A bolt cutter's jaw rocks on a pivot pin held by a steel plate on each side. Design that pin.

- Going down from the upper plate's outer face: plate 8 mm, a 14.1 mm gap with the 14 mm thick jaw in it, plate 8 mm. All three holes are 16 mm.
- Load: the jaw pushes across the pin with 86 kN in the largest cut, and the plates share it equally.
- The jaw rocks 14° at each stroke. Play in any hole under 0.1 mm.
- The pin must hold the plates in place without pinching the jaw, and must not loosen by itself.
- Users change worn jaws with ordinary open spanners.
- Greased by hand, in rain and mud.
- 20,000 a year.

With a plate on each side the pin works in double shear: 43 kN on a 16 mm section is 215 N/mm². A hexagon bolt with a plain shank does this and comes apart with spanners.

The shank is ground to 15.96 mm for 0.04 mm of play. It is 29.1 mm long in a 30.1 mm stack, so it carries the jaw and most of the lower plate, and no thread lies in a bearing. Ending 1 mm short lets the washer bear on the plate. A lock nut is run up until the jaw just swings, and it stays there without being tight.

The thread steps down to M12, and the bolt is 49 mm long under its head to take washer and nut. The head is 21 mm across flats and 8 mm high.

It is cold headed from 23MnB4, thread rolled, hardened to 38 HRC and blackened, a quick route for a part needed in this number.

The part in OpenSCAD (millimetres):

```openscad
// Jaw bolt.

$fn = 96;

PIVOT_PLAY = 0.04;  // off each journal
JAW_T = 14;
STRAP_T = 8;
STRAP_PLAY = 0.1;  // of the jaws between the straps, as the lock nuts set it
STRAP_Z = (JAW_T + STRAP_PLAY) / 2;
BIG_AF = 21;
CROWN = 0.95;  // a head's flat top, as a share of its width
CROWN_ANGLE = 30;  // the chamfer round it
BIG_HEAD_H = 8;
JAW_HOLE = 16;
BIG_M = 12;
PITCH = 1.75;
STACK = 2 * (STRAP_Z + STRAP_T);
JAW_SHANK = STACK - 1;
JAW_BOLT_L = 49;
eps = 0.01;

// A solid of revolution from points [r, z] about Z.
module turned(points) {
    rotate_extrude() polygon(points);
}

// A hexagon on z = 0, with its top corners chamfered.
module hexagon(af, height) {
    land = CROWN * af / 2;
    intersection() {
        cylinder(d = af / cos(30), h = height, $fn = 6);
        turned([
            [0, 0],
            [af, 0],
            [af, height - (af - land) * tan(CROWN_ANGLE)],
            [land, height],
            [0, height]
        ]);
    }
}

// A rod from z = 0 down, with its lower end chamfered.
module threaded(d, length, chamfer) {
    turned([
        [0, -length],
        [d / 2 - chamfer, -length],
        [d / 2, -length + chamfer],
        [d / 2, 0],
        [0, 0]
    ]);
}

union() {
    threaded(BIG_M, JAW_BOLT_L, PITCH / 2);
    translate([0, 0, -JAW_SHANK])
        cylinder(d = JAW_HOLE - PIVOT_PLAY, h = JAW_SHANK + eps);
    hexagon(BIG_AF, BIG_HEAD_H);
}
```
